Fifteen spring pins touch a chip's gate and sense pads, and this block guides and insulates them: 100 megohms at 100 V. Sizes in mm from the middle of the neighbouring emitter pins, z up from the laminate base it sits on; its face is at z 4.3.

- Pins: y −8.82 at x 0, ±2.86 and ±5.72, each ±0.46; y −7.9 at x −6.18, −3.32, −0.46, 2.4 and 6.18. Bodies and collars 0.5, tip shafts 0.3 in diameter. Collars must stop at z 3.4; bodies slide down 1.2.
- Live copper ends at y −7.15.
- Base: M2x8 pan heads, 1.3 high, at (±9.1, −10.1), 5.2 in the base; its 2.02 dowels at (±12.8, −13) reach z 4.1.
- Retainer below: a socket 10.04x4.04, corner radius 1.77, centred at y −12.1, floor at z −0.7; M1.6 screws enter 3.2 from there at (±3, −12.1).

Chips run at 15 to 125 °C. 200 a year.

Insulation at 125 °C and small, true bores lead to polyimide, in a mineral-filled grade that grows little. It is milled and drilled dry; 200 a year would not repay a mould.

The bores are 0.55 mm and narrow to 0.4 mm at z 3.4, where the collars stop. The outline starts at y −7.3, which leaves 0.15 mm of air to the live copper and 0.325 mm of resin behind the nearest bores.

A key, 10 x 4 mm and 0.7 mm high, fits the retainer's socket with 0.02 mm at each side and lines it up both ways. It also gives the M1.6 screws more depth for their threads.

The dowels slide in 2.06 mm holes. Over their 25.6 mm pitch, 105 K and 15 ppm/K between resin and laminate make 0.04 mm, so the right hole is drawn out by 0.15 mm. Counterbores 1.5 mm deep sink the screw heads 0.2 mm below the face.

CAD program (build123d, mm):

```python
"""Gate block. z = 0 is the key's underside, 0.7 below the top of the base; x and y are from the middle of the emitter pins."""

from math import radians, tan
from build123d import *

def pair(x, y):
    return [(-x, y), (x, y)]


def spaced(count, pitch):
    return [(n - (count - 1) / 2) * pitch for n in range(count)]


def octagon(width, depth, corner, y=0, front_corner=None):
    """A rectangle with chamfered corners, clockwise."""
    x, back, front, f = width / 2, y + depth / 2, y - depth / 2, front_corner or corner
    right = [(x - corner, back), (x, back - corner), (x, front + f), (x - f, front)]
    return right + [(-u, v) for u, v in reversed(right)]


POWER_TIPS, GATE_TIPS = 1.7, 1.2  # above the blocks: the emitter makes first and breaks last
FULL_STROKE = 1.2
PIN_L = 11
BORE_D = 0.55
BARREL_L = 6.7
COLLAR_L = 0.2
REAR_GUIDE_L = 0.8
BARREL_Z = REAR_GUIDE_L + FULL_STROKE
GATE_LAG = POWER_TIPS - GATE_TIPS
PAIR_PITCH = 1.43
GROUPS, GATE_PITCH, GATE_ROW_Y = 5, 0.92, -7.9
GATE_X = [x + side for x in spaced(GROUPS, 2 * PAIR_PITCH) for side in spaced(2, GATE_PITCH)]
SENSE_X = GATE_X[:-2:2] + GATE_X[-1:]
GATE_PINS = [(x, GATE_ROW_Y - GATE_PITCH) for x in GATE_X] + [(x, GATE_ROW_Y) for x in SENSE_X]
GUIDE_D = 0.4
POWER_GUIDE_L = PIN_L - POWER_TIPS - BARREL_Z - BARREL_L - COLLAR_L
GATE_GUIDE_L = POWER_GUIDE_L + GATE_LAG
M16, M2, M3, M4 = 1.6, 2, 3, 4
PITCH = {M16: 0.35, M2: 0.4, M3: 0.5, M4: 0.7}
CBORE_D, CBORE_DEPTH, MOUTH = 4, 1.5, 0.15
M2_CLEAR = 2.4
SLIP_D = 2.06
SLOT_RUN = 1  # unless a slot is given its own
DRILL_POINT = 140
BLOCK_W, BLOCK_STAND, CORNER, BLEND, EDGE = 29.5, 4.3, 2.1, 0.3, 0.08
POWER_D = 14.3
GATE_D, GATE_CORNER, BLOCK_GAP = 8.6, 1.1, 0.15
GATE_BACK = -POWER_D / 2 - BLOCK_GAP
GATE_OUTLINE = octagon(BLOCK_W, GATE_D, CORNER, GATE_BACK - GATE_D / 2, GATE_CORNER)
GATE_SCREWS = pair(9.1, -10.1)
GATE_DOWELS = pair(12.8, -13)
GATE_SLOT_RUN = 0.15  # the right hole is drawn out under its round mouth, for the block to grow when hot
KEY_W, KEY_D, KEY_R, KEY_H, KEY_Y = 10, 4, 1.75, 0.7, -12.1  # under the block, to line the retainer up both ways
GATE_T = KEY_H + BLOCK_STAND
KEY_SCREWS = pair(3, KEY_Y)
GATE_TAP = 3.73
GATE_TAP_DRILL = 4.5


def point(d):
    """Length of a drill's point."""
    return d / 2 / tan(radians(DRILL_POINT / 2))


def outline(corners, z=0, blend=0):
    with BuildSketch(Plane.XY.offset(z)) as sketch:
        Polygon(*reversed(corners), align=None)
        if blend:
            fillet(sketch.vertices(), blend)
    return sketch.sketch


def rounded(size, y=0):
    with BuildSketch() as sketch, Locations((0, y)):
        RectangleRounded(*size)
    return sketch.sketch


def slot(place, width, run=SLOT_RUN):
    with BuildSketch() as sketch, Locations(place):
        SlotCenterToCenter(run, width)
    return sketch.sketch


def turned(*profile):
    """A solid of revolution about z, from (diameter, z) corners."""
    ends = [(0, z) for d, z in (profile[-1], profile[0]) if d]
    with BuildPart() as solid:
        with BuildSketch(Plane.XZ):
            Polygon(*[(d / 2, z) for d, z in profile], *ends, align=None)
        revolve(axis=Axis.Z)
    return solid.part


def holes(places, profile):
    """Cuts a hole of this profile at each place."""
    form = turned(*profile)
    with Locations(*places):
        add(form, mode=Mode.SUBTRACT)


def through(d, thickness, mouth=MOUTH, floor=0):
    """Profile of a hole with a chamfered upper mouth."""
    return [(d, floor), (d, thickness - mouth), (d + 2 * mouth, thickness)]


def lead_in(d, thickness, mouth=MOUTH, z=0):
    """The same, chamfered below as well for a dowel that enters there."""
    return [(d + 2 * EDGE, z)] + through(d, thickness, mouth, z + EDGE)


def pan_seat(thickness, mouth=MOUTH):
    """Profile of a counterbore for an M2 pan head."""
    floor = thickness - CBORE_DEPTH
    return [(M2_CLEAR, 0), (M2_CLEAR, floor)] + through(CBORE_D, thickness, mouth, floor)


def tapped(d, tap, drill, z=0, way=1):
    """Profile of a blind tapped hole."""
    core = d - PITCH[d]
    return [(w, z + way * h) for w, h in ((d, 0), (d, tap), (core, tap), (core, drill - point(core)), (0, drill))]


def pin_bore(step, end):
    """Profile of a barrel's bore, which narrows at the step to let only the tip out."""
    return [(BORE_D, 0), (BORE_D, step - point(BORE_D - GUIDE_D)), (GUIDE_D, step), (GUIDE_D, end)]


with BuildPart() as block:
    extrude(outline(GATE_OUTLINE, KEY_H, BLEND), BLOCK_STAND)
    chamfer(block.edges().group_by(Axis.Z)[-1], EDGE)
    extrude(rounded((KEY_W, KEY_D, KEY_R), KEY_Y), KEY_H)
    holes(GATE_SCREWS, pan_seat(GATE_T, EDGE))
    holes(GATE_DOWELS, lead_in(SLIP_D, GATE_T, EDGE, KEY_H))
    extrude(slot(GATE_DOWELS[1], SLIP_D, GATE_SLOT_RUN), GATE_T, mode=Mode.SUBTRACT)
    holes(KEY_SCREWS, tapped(M16, GATE_TAP, GATE_TAP_DRILL))
    holes(GATE_PINS, pin_bore(GATE_T - GATE_GUIDE_L, GATE_T))

result = block.part
```
